A towing arm turns on a bearing housing that stands in a robot's deck. One part must tie that housing, its covers and a small computer to the frame. Origin: the swivel axis on the deck, x to the rear, in mm.

- Bearing housing: 90 body passes down through; six M6 screws on a 106 circle, the first at 30°, need 10 of thread.
- Frame: M10 screws at (-174, ±45), (-89, ±45) and (101, ±22).
- Covers: 137 apart inside from x = -196 to -64, then 132 apart to x = 132. M4 side screws, 5 above the deck, at x = -154, -112, -48 and 118.
- A steel wall stands on top, its rear face at x = -64.
- Computer: M4 at (-155, ±33).
- Leads: bundles 16 wide at (-132, 42), and with 10 plugs at (-90, 0).
- Load: 110 N m tipping, 310 N sideways.
- 100 a year.

Everything here meets at one level, so a single flat plate serves: S235, laser cut, 326 mm long and 10 mm thick.

Strength does not set the thickness. Tipping rearward presses the plate down with 110 / 0.19 = 580 N at the rear screws. At the M6 holes, 55 mm from them, that is 32 N m on a net 119 mm of width, or 16 MPa. The threads set it: the M6 screws need 10 mm, and the M4 side screws go into the plate's edge, where 10 mm leaves 3 mm of steel above and below.

The plate is 136.5 mm wide in front and 131.5 mm behind, which leaves 0.25 mm a side inside each cover. The swivel hole is 90.6 mm, so the coated plate slips over the 90 mm body. Holes of 28 and 30 mm pass the leads. Threads are tapped after the wall is welded on.

CAD program (FreeCAD, mm):

```python
"""Arm base. Here the origin lies on the floor: the swivel axis is at x = 154, y = 0, and the deck's top at z = 400."""

import math
import FreeCAD as App
import Part
from FreeCAD import Vector

SIDES = (-1, 1)
PITCH = {3: 0.5, 4: 0.7, 5: 0.8, 6: 1, 8: 1.25, 10: 1.5}
CLEAR = {3: 3.4, 4: 4.5, 5: 5.5, 6: 6.6, 8: 9, 10: 11}  # ISO 273 medium
END_PLAY = 1
FIT_PLAY, PILOT_PLAY = 0.25, 0.6  # each side where one coated piece slips over another; on the diameter in a laser-cut pilot hole
GROMMET_HOLE = 22
DECK_Z = 400
ARM_BOLT_ROWS = ((-20, 45), (65, 45), (255, 22))
ARM_BOLTS = [(x, s * y) for x, y in ARM_BOLT_ROWS for s in SIDES]
CABLE_WAY = (22, 42)
UNIT_EAR = 14
ARM_W, ARM_BASE_T, ARM_BASE_FRONT = 140, 10, -41
SKIRT_SCREW_Z_ARM = DECK_Z + ARM_BASE_T / 2
HOUSING_REAR = 90
HOUSING_T = 1.5
HOUSING_SCREW_X = (0, 42)
LOOP_WAY, LOOP_WAY_D = (64, 0), 30
PLINTH_REAR = 290
PLINTH_T = 4
PLINTH_SCREW_X = (106, 272)
VISION_COMPUTER = (-1, 0, 52, 44, 80)
SWIVEL_X = 154
SWIVEL_D = 90
SWIVEL_PCD = 106


def mirrored(points):
    """Half an outline, and its mirror image across the x axis."""
    return points + [(x, -y) for x, y in reversed(points)]


def drill(part, spots, d):
    """Holes through all."""
    return part.cut([Part.makeCylinder(d / 2, ARM_BASE_T + 2, Vector(x, y, DECK_Z - 1)) for x, y in spots])


def tap(part, spots, d, half, s, depth):
    """Blind tapped holes: the thread, and the tap drill three pitches deeper."""
    for bore, deep in ((d, depth), (d - PITCH[d], depth + 3 * PITCH[d])):
        part = part.cut([Part.makeCylinder(bore / 2, deep, Vector(x, s * half, z), Vector(0, -s, 0)) for x, z in spots])
    return part


def circle_of(count, pcd, start=0):
    angles = [math.radians(start + k * 360 / count) for k in range(count)]
    return [(pcd / 2 * math.cos(a), pcd / 2 * math.sin(a)) for a in angles]


HOUSING_IN = ARM_W / 2 - HOUSING_T
WALL_HALF, PLINTH_IN = HOUSING_IN - FIT_PLAY, ARM_W / 2 - PLINTH_T - FIT_PLAY
SWIVEL_SCREWS = [(SWIVEL_X + x, y) for x, y in circle_of(6, SWIVEL_PCD, 30)]
HOUSING_SCREWS = [(x, SKIRT_SCREW_Z_ARM) for x in HOUSING_SCREW_X]
PLINTH_SCREWS = [(x, SKIRT_SCREW_Z_ARM) for x in PLINTH_SCREW_X]
VISION_SCREWS = [(VISION_COMPUTER[0], VISION_COMPUTER[1] + s * (VISION_COMPUTER[2] + UNIT_EAR) / 2) for s in SIDES]
EDGE_THREAD = 9

end = PLINTH_REAR - PLINTH_T - END_PLAY
edge = [(ARM_BASE_FRONT, WALL_HALF), (HOUSING_REAR, WALL_HALF), (HOUSING_REAR, PLINTH_IN), (end, PLINTH_IN)]
points = [Vector(x, y, DECK_Z) for x, y in mirrored(edge)]
base = Part.Face(Part.makePolygon(points + points[:1])).extrude(Vector(0, 0, ARM_BASE_T))

# The two upright edges at the front
corners = [
    e for e in base.Edges
    if abs(e.CenterOfMass.x - ARM_BASE_FRONT) < 0.01 and abs(abs(e.CenterOfMass.y) - WALL_HALF) < 0.01
]
base = base.makeFillet(5, corners)

base = drill(base, [(SWIVEL_X, 0)], SWIVEL_D + PILOT_PLAY)
base = drill(base, SWIVEL_SCREWS, 6)
base = drill(base, ARM_BOLTS, CLEAR[10])
base = drill(base, VISION_SCREWS, 4)
base = drill(base, [CABLE_WAY], GROMMET_HOLE + 6)
base = drill(base, [LOOP_WAY], LOOP_WAY_D)
for spots, half in ((HOUSING_SCREWS, WALL_HALF), (PLINTH_SCREWS, PLINTH_IN)):
    for s in SIDES:
        base = tap(base, spots, 4, half, s, EDGE_THREAD)

result = base
Part.show(result)
```
